- The chest of a toy robot: it closes the body and holds the front half of the neck's and arms' bearings. Style: an armoured wedge with panel lines.
- Datum: x from the centre plane, y rearward, z above the floor.
- Back half: meets it at y 1, and at y −4.5 round the collar. Its cups, bore 4.6, have floors at (±24.5, −5, 60) and (±28.5, −13, 43.5). A 2.2 × 6.5 screw comes through each from behind.
- Arm pegs: 8.4 diameter on y 1, z 50, from x ±38.5 to ±42.6, with a 13 flange inside.
- Neck: 25 diameter at y −4.5; flange 28 × 1.7, underside at z 76.7.
- Motor cover: top at z 39.1. Track pods: from x ±31 outward, top at z 36.7.
- Chassis, which fills the belly's opening: tub to x ±25, z 11 to 34.2, front at y −16.4; a gear case on each side runs on to x ±31, front at y −18.5, top at z 34.2.
- Loads: 50 N down on the neck; 20 N at a claw 47 mm from the shoulder.
- 200,000 a year.

Everything it holds is laid in from behind, so the piece is an open shell drawn forward. I mould it in coloured ABS with a 1.7 mm wall.

Half-round seats take the arm pegs. A shelf and groove take the front of the neck's flange, and a flared mouth leads the flange in.

Four long bosses grow from the chest wall. Their 4.4 mm ends enter the back's cups, so the bosses that take the screws also line up the halves.

Two ribs reach back over the motor cover, about 0.15 mm above it. A push on the head then goes into the cover and not only into the screws.

The panel lines are 0.35 mm deep, which leaves 1.35 mm of wall. The pilot holes of the two upper bosses end at the sloping wall under the outer line. At 9 mm deep they would leave only about 0.7 mm there, so I make them 8 mm deep, which leaves 1.4 mm; the screws reach only 5 mm in. The underside is notched to clear the pods.

The model, in build123d:

```python
"""Torso front."""

import math
from functools import cache
from build123d import *

CUT = Mode.SUBTRACT
KEEP = Mode.INTERSECT
PX = (1, 0, 0)
PY = (0, 1, 0)
NY = (0, -1, 0)
PZ = (0, 0, 1)
SIDES = (1, -1)  # the robot's left and right
WALL, DRAFT, PLAY = 1.6, 0.6, 0.1
PILOT = 1.8
BOSS = 4.5
MODULE = 0.5
MESH_PLAY = 0.05
Z_PINION, Z_FIRST, Z_SMALL, Z_LARGE = 8, 28, 9, 30
WHEEL_D = 25
AXLE = (3, WHEEL_D / 2)
OUTPUT_LINE, SECOND_LINE, MOTOR_LINE = 145, 45, {1: 165, -1: 15}


def reach(start, teeth, angle):
    """The centre of the next gear."""
    distance = MODULE * teeth / 2 + MESH_PLAY
    return start[0] + distance * math.cos(math.radians(angle)), start[1] + distance * math.sin(math.radians(angle))


SECOND = reach(AXLE, Z_SMALL + Z_LARGE, OUTPUT_LINE)
FIRST = reach(SECOND, Z_SMALL + Z_LARGE, SECOND_LINE)
MOTOR = {s: reach(FIRST, Z_PINION + Z_FIRST, MOTOR_LINE[s]) for s in SIDES}
MOTOR_D = 20.1
CHEEK_X, BELLY_Z, TUB_TOP = 25, 11, 34.2
CHEEK = [(-8.9, 9.7, 7), (*AXLE, 9.8), (15.3, 21.5, 5.5), (16.8, 30.2, 4), (-14.5, 30.2, 4)]
TUB = [(-10.5, BELLY_Z), (12, BELLY_Z), (20, 19.5), (20.2, TUB_TOP), (-16.4, TUB_TOP), (-16.2, 19.5)]
COVER_Z = MOTOR[1][1] + (MOTOR_D + PLAY) / 2
SEAM, NECK_Y, TORSO_WALL, FLANK_Z = 1, -4.5, 1.7, 36.9
TORSO = [(8, -16.2, 21.5, 36), (13, -19, 24.2, 36), (18, -21.7, 26.4, 36), (23, -24.3, 27.9, 36), (28, -26.9, 28.7, 36), (33, -29.4, 29, 36),
         (38, -31.7, 29, 36), (43, -33.1, 28.6, 36), (48, -30.9, 26.6, 36.3), (53, -26.1, 23.3, 36.7), (58, -21.3, 20.2, 37), (63, -16.2, 17, 37.3),
         (68, -11.3, 13.8, 37.6), (73, -7, 10.6, 37.9)]
FLANK = [(33, -21.5, 23.6, 42), (39, -21.8, 23.3, 42), (45, -20.3, 21.8, 42.1), (51, -13.5, 18.8, 42), (57, -7.8, 15, 41), (63, -3.5, 10.6, 36.9)]
FRONT_VIEW = [(21, BELLY_Z), (30.6, 25), (30.6, FLANK_Z), (50, FLANK_Z), (50, 57.5)]
SHOULDER_TOP, SHOULDER_BLEND, COLLAR_R, COLLAR_TOP, COLLAR_BLEND = 71.8, 1.5, 16.6, 80.2, 0.7
GROOVE_W, GROOVE_DEEP = 0.55, 0.35
NECKLINE = [(0, 52.4), (9, 53.7), (15.3, 58.4), (19, 64.5), (20.8, 73)]
OUTER_LINE = [(20.3, 9), (21.7, 28), (22.7, 43), (23.4, 55.6), (26.3, 73)]
INNER_LINE = [(13, 9), (13, 28), (12.9, 39), (12.2, 46), (9, 53.7)]
BELLY_LINES = (18, 28.5, 39)
TORSO_SCREWS = [(24.5, 60, -5), (28.5, 43.5, -13)]  # x, z and where the bosses meet
NECK_D = 25
NECK_FLANGE_D = 28
NECK_FLANGE_Z = 76.7
NECK_FLANGE_T = 1.7
BORE_PLAY = 0.2
SHOULDER_Z = 50
SOCKET_X = (38.5, 42.6)
PEG_D = 8.4


def slope(degrees):
    return math.tan(math.radians(degrees))


def polar(r, degrees):
    return r * math.cos(math.radians(degrees)), r * math.sin(math.radians(degrees))


def mirrored(points):
    """The points of a half outline, followed by their mirror images."""
    return [*points, *((-x, y) for x, y in reversed(points) if x)]


def cone(at, along, d, length, draft=DRAFT):
    """A round boss or core pin: d at its root, thinner by the draft toward its tip."""
    plane = Plane(at, z_dir=along)
    return Solid.make_cone(d / 2, d / 2 - length * slope(draft), length, plane) if draft else Solid.make_cylinder(d / 2, length, plane)


def block(xs, ys, zs, grows=None, draft=DRAFT):
    """A block between the given limits; as a rib it thins by the draft along the way that it grows."""
    lo, hi = Vector(*map(min, (xs, ys, zs))), Vector(*map(max, (xs, ys, zs)))
    if grows is None:
        return Solid.make_box(*(hi - lo), Plane(lo))
    length = abs((hi - lo).dot(Vector(grows)))
    root = Plane((lo + hi) / 2 - Vector(grows) * length / 2, x_dir=PY if grows[0] else PX, z_dir=grows)
    w, h, lean = abs((hi - lo).dot(root.x_dir)), abs((hi - lo).dot(root.y_dir)), 2 * length * slope(draft)
    return Solid.make_loft([Wire.make_rect(w, h, root), Wire.make_rect(w - lean, h - lean, root.offset(length))], True)


def inset_polygon(points, inset):
    """An anticlockwise polygon with each side moved inward."""
    out = []
    for a, b, c in zip(points[-1:] + points, points, points[1:] + points[:1]):
        u, v = ((Vector(q) - Vector(p)).normalized() for p, q in ((a, b), (b, c)))
        out.append(Vector(b) + Vector(-u.Y - v.Y, u.X + v.X) * inset / (1 + u.dot(v)))
    return out


def polygon(points):
    return lambda inset: Wire.make_polygon(inset_polygon(points, inset))


def belt(circles):
    """The outline that runs anticlockwise round the circles (x, y, r)."""
    def outline(inset):
        normals = [math.degrees(math.atan2(b[1] - a[1], b[0] - a[0]) - math.acos((a[2] - b[2]) / math.dist(a[:2], b[:2]))) for a, b in zip(circles, circles[1:] + circles[:1])]
        arcs = []
        for (x, y, r), start, end in zip(circles, normals[-1:] + normals, normals):
            arcs.append([Vector(x, y) + Vector(polar(r - inset, start + f * ((end - start) % 360))) for f in (0, 0.5, 1)])
        return Wire([e for a, b in zip(arcs, arcs[1:] + arcs[:1]) for e in (Edge.make_three_point_arc(*a), Edge.make_line(a[2], b[0]))])
    return outline


def drawn(outline, start, end, inset=0.0, draft=DRAFT, plane=Plane.XY):
    """The outline drawn along the plane's normal from start to end, narrowing by the draft."""
    lean = abs(end - start) * slope(draft)
    return Solid.make_loft([outline(inset).moved(plane.offset(start).location), outline(inset + lean).moved(plane.offset(end).location)], True)


def turned(points, at=Plane.XY):
    """A solid turned about the plane's normal from (radius, height) corners."""
    return Solid.revolve(Face(Wire.make_polygon([(r, 0, z) for r, z in points])), 360, Axis.Z).moved(at.location)


def screw_boss(at, along, length, hole, d=BOSS):
    """The boss and the pilot hole for a screw that enters at `at`."""
    root = Vector(at) + Vector(along) * length
    return cone(root, -Vector(along), d + 2 * length * slope(DRAFT), length), pilot(at, along, hole)


def pilot(at, along, depth):
    return turned([(0, -0.01), (1.15, -0.01), (PILOT / 2, 0.35), (PILOT / 2 - depth * slope(DRAFT), depth), (0, depth)], Plane(at, z_dir=along))


def torso_section(z, half, depth, corner, crown, way, seam, taper):
    """Half a level section, from 3 mm past the seam: two sides that lean in, round corners and a crowned front."""
    front = half - taper * depth - corner[0]
    at_front, fall = depth - crown * front ** 2, 2 * crown * front
    knee = (half - taper * (at_front + fall * front)) / (1 - taper * fall)
    at_knee = at_front - fall * (knee - front)
    at_side = max(at_knee - corner[1], -1)
    spots = mirrored([(half + 3 * taper, -3), (half - taper * at_side, at_side), (knee, at_knee), (front, at_front), (0, depth + crown * front ** 2)])
    p = [Vector(x, seam + way * t, z) for x, t in spots]
    return Wire([Edge.make_line(p[0], p[1]), Edge.make_bezier(*p[1:4]), Edge.make_bezier(*p[3:6]), Edge.make_bezier(*p[5:8]), Edge.make_line(p[7], p[8]), Edge.make_line(p[8], p[0])])


def torso_loft(rows, way, inset, corner, crown, taper):
    """A smooth body through the rows, thinner all round by inset."""
    column, wires = 1 if way < 0 else 2, []
    for k, row in enumerate(rows):
        a, b = rows[max(k - 1, 0)], rows[min(k + 1, len(rows) - 1)]
        steep = lambda i: math.hypot(1, (b[i] - a[i]) / (b[0] - a[0]))
        depth = way * (row[column] - SEAM) - inset * steep(column)
        wires.append(torso_section(row[0], row[3] - inset * steep(3), depth, corner(depth), crown, way, SEAM, taper))
    return Solid.make_loft(wires)


def front_view(inset):
    """The torso from ahead: bevelled belly, a notch over each pod, arched shoulders."""
    p = inset_polygon(mirrored([*FRONT_VIEW, (0, SHOULDER_TOP + 15)]), inset)
    right, left = p[:5], p[6:]
    return Wire([*(Edge.make_line(a, b) for a, b in zip(left + right, (left + right)[1:])), Edge.make_three_point_arc(right[-1], (0, SHOULDER_TOP - inset), left[0])])


def top_rim(half, way):
    """The edges round the top of a half body, but for the one on its open side."""
    return half.faces().sort_by(Axis.Z)[-1].edges().sort_by(Axis.Y, reverse=way < 0)[1:]


@cache
def trunk(way, inset):
    """The chest (way = -1) or the back (1) without collar and flanks."""
    with BuildPart() as body:
        add(torso_loft(TORSO, way, inset, lambda depth: (3.6 - inset, 3.6 - inset), 0.005 if way < 0 else 0.0035, 0.085))
        add(drawn(front_view, -SEAM + way * 4, -SEAM - way * 40, inset - 0.05, 0.7, Plane.XZ), mode=KEEP)
        if inset <= GROOVE_DEEP:
            fillet(top_rim(body, way), SHOULDER_BLEND - inset)
    return body.part


@cache
def flanks(way, inset):
    rows = FLANK[:-1] + [(FLANK[-1][0] - inset * 0.8, *FLANK[-1][1:3], FLANK[-1][3] + inset * 0.6)]
    body = torso_loft(rows, way, inset, lambda depth: (11 - inset, depth * 0.8), 0.0005, 0.04)
    return body & drawn(front_view, -SEAM + way * 4, -SEAM - way * 40, inset - 0.05, 0.7, Plane.XZ)


@cache
def collar(way, inset):
    """The round front with its two steps, or the square nape."""
    top = drawn(polygon([(-30, 58), (30, 58), (30, COLLAR_TOP), (-30, COLLAR_TOP)]), -NECK_Y + way * 4, -NECK_Y - way * 40, inset - 0.07, 1, Plane.XZ)
    with BuildPart() as half:
        if way > 0:
            add(Solid.make_loft([torso_section(z, COLLAR_R - inset, depth - inset * 1.1, (12 - inset, 12 - inset), 0.004, 1, NECK_Y, 0.02) for z, depth in ((56, 21), (84, 16.3))], True))
        else:
            add(Solid.make_cylinder(COLLAR_R - inset, 30, Plane((0, NECK_Y + 0.4, 55), x_dir=PY)))
        add(top, mode=KEEP)
        if not inset:
            fillet(top_rim(half, way), COLLAR_BLEND)
        if not inset and way < 0:
            for out, z, rise, wide in ((0.7, 76.6, 21, 30), (1.4, 69.6, 11, 16)):
                step = Solid.make_cylinder(COLLAR_R + out, 30, Plane((0, NECK_Y + 0.4, 55), x_dir=PY))
                step = step.split(Plane((0, NECK_Y, z), z_dir=(0, -slope(rise), 1)), Keep.BOTTOM)
                step = step.fillet(0.5, step.faces().sort_by(Axis.Z)[-1].edges())
                add(step & block((-wide, wide), (NECK_Y + 3, -30), (50, 90), NY) & top)
    return half.part


def torso_side(way):
    """All that lies on this half's side of the parting, which steps forward to the neck's axis."""
    if way < 0:
        return block((-70, 70), (SEAM, -60), (0, 100)) - block((-COLLAR_R - 0.15, COLLAR_R + 0.15), (NECK_Y, 10), (66, 100)) - block((-20, 20), (NECK_Y, 10), (SHOULDER_TOP - 1, 100))
    return block((-70, 70), (SEAM, 60), (0, 100)) + block((-COLLAR_R - 0.05, COLLAR_R + 0.05), (NECK_Y, 10), (SHOULDER_TOP - 2.75, 100))


@cache
def torso_body(way, inset):
    with BuildPart() as body:
        add(trunk(way, inset))
        add(flanks(way, inset))
        add(collar(way, inset) if way > 0 else collar(way, inset) & block((-30, 30), (NECK_Y + 1 + inset, -30), (0, 100)))
    return body.part


def line_strip(points, width=GROOVE_W):
    """A narrow strip along a curve of the front view."""
    path = Edge.make_spline([Vector(p) for p in points]) if len(points) > 2 else Edge.make_line(*points)
    marks = [(path.position_at(k / 12), path.tangent_at(k / 12)) for k in range(13)]
    a, b = ([p + Vector(-t.Y, t.X) * s * width / 2 for p, t in marks] for s in SIDES)
    sides = [Edge.make_spline(a), Edge.make_spline(b)] if len(points) > 2 else [Edge.make_line(a[0], a[-1]), Edge.make_line(b[0], b[-1])]
    return Face(Wire([sides[0], Edge.make_line(a[-1], b[-1]), sides[1], Edge.make_line(b[0], a[0])]))


def panel_lines(way):
    """The grooves of the chest; two on each side run on over the shoulder."""
    with BuildPart() as lines:
        with BuildSketch(Plane.XZ.offset(-SEAM + way)):
            if way < 0:
                add(line_strip([(-x, z) for x, z in NECKLINE[:0:-1]] + NECKLINE))
                add([line_strip([(-INNER_LINE[0][0], z), (INNER_LINE[0][0], z)]) for z in BELLY_LINES])
            for s in SIDES:
                paths = (OUTER_LINE, INNER_LINE, [NECKLINE[2], OUTER_LINE[3]]) if way < 0 else ([(20.1, 68), NECKLINE[-1]], [(25.2, 66), OUTER_LINE[-1]])
                add([line_strip([(s * x, z) for x, z in path]) for path in paths])
        extrude(amount=-way * 40)
        add(trunk(way, GROOVE_DEEP), mode=CUT)
    return lines.part


def chassis_room():
    """The opening in the belly."""
    return drawn(polygon(TUB), -CHEEK_X, CHEEK_X, -0.25, 0, Plane.YZ) + [drawn(belt(CHEEK), s * (CHEEK_X - 0.25), s * 40, -0.25, 0, Plane.YZ) for s in SIDES]


def torso_shell(way):
    """What both halves have: wall and panel lines."""
    inner, outer = SOCKET_X
    with BuildPart() as shell:
        add(torso_body(way, 0))
        add(panel_lines(way), mode=CUT)
        add(torso_body(way, TORSO_WALL), mode=CUT)
        add(chassis_room(), mode=CUT)
        for s in SIDES:
            add(cone((s * (inner + 0.5), SEAM - way * 0.2, SHOULDER_Z), (s, 0, 0), PEG_D + 3.4, outer - inner - 0.5, 0))
            add(block((s * (inner - 0.14), s * outer), (SEAM, SEAM + way * 14), (SHOULDER_Z - 6.2, SHOULDER_Z + 6.2), (0, -way, 0)) & torso_body(way, TORSO_WALL / 2))
            add(cone((s * (inner - 1), SEAM, SHOULDER_Z), (s, 0, 0), PEG_D + BORE_PLAY, 7, 0), mode=CUT)
        add(block((-20, 20), (NECK_Y - way, NECK_Y + way * 24), (NECK_FLANGE_Z - 1.8, NECK_FLANGE_Z + 0.4), (0, -way, 0)) & collar(way, TORSO_WALL / 2))  # the shelf under the neck's flange
        add(cone((0, NECK_Y, NECK_FLANGE_Z - 2), PZ, NECK_D, 3, 0), mode=CUT)
        groove = block((-20, 20), (NECK_Y - way * 0.3, NECK_Y + way * 14.4), (NECK_FLANGE_Z - 0.15, NECK_FLANGE_Z + NECK_FLANGE_T + 0.3), (0, way, 0))
        mouth = block((-20, 20), (NECK_Y - way * 0.3, NECK_Y + way * 1.7), (NECK_FLANGE_Z - 0.7, NECK_FLANGE_Z + NECK_FLANGE_T + 0.85), (0, way, 0), 20)  # leads the flange in
        add((groove + mouth) & cone((0, NECK_Y, NECK_FLANGE_Z - 1), PZ, NECK_FLANGE_D + 0.4, 4, 0), mode=CUT)
        add(cone((0, NECK_Y, NECK_FLANGE_Z), PZ, NECK_D + BORE_PLAY, 6, 0), mode=CUT)
        add(torso_side(way), mode=KEEP)
    return shell.part


@cache
def make_torso_front():
    with BuildPart() as front:
        add(torso_shell(-1))
        for s in SIDES:
            for x, z, y in TORSO_SCREWS:
                boss, hole = screw_boss((s * x, y, z), NY, 22, 8 if z > 50 else 13, BOSS - 0.1)  # the upper holes stop short of the outer panel line
                add(boss & torso_body(-1, TORSO_WALL / 2))
                add(hole, mode=CUT)
            add(block((s * 20.3, s * 21.7), (-22, -33), (COVER_Z + WALL + 0.05, COVER_Z + WALL + 4), PY) & trunk(-1, TORSO_WALL / 2))  # bears on the motor cover
    return front.part


result = make_torso_front()
```
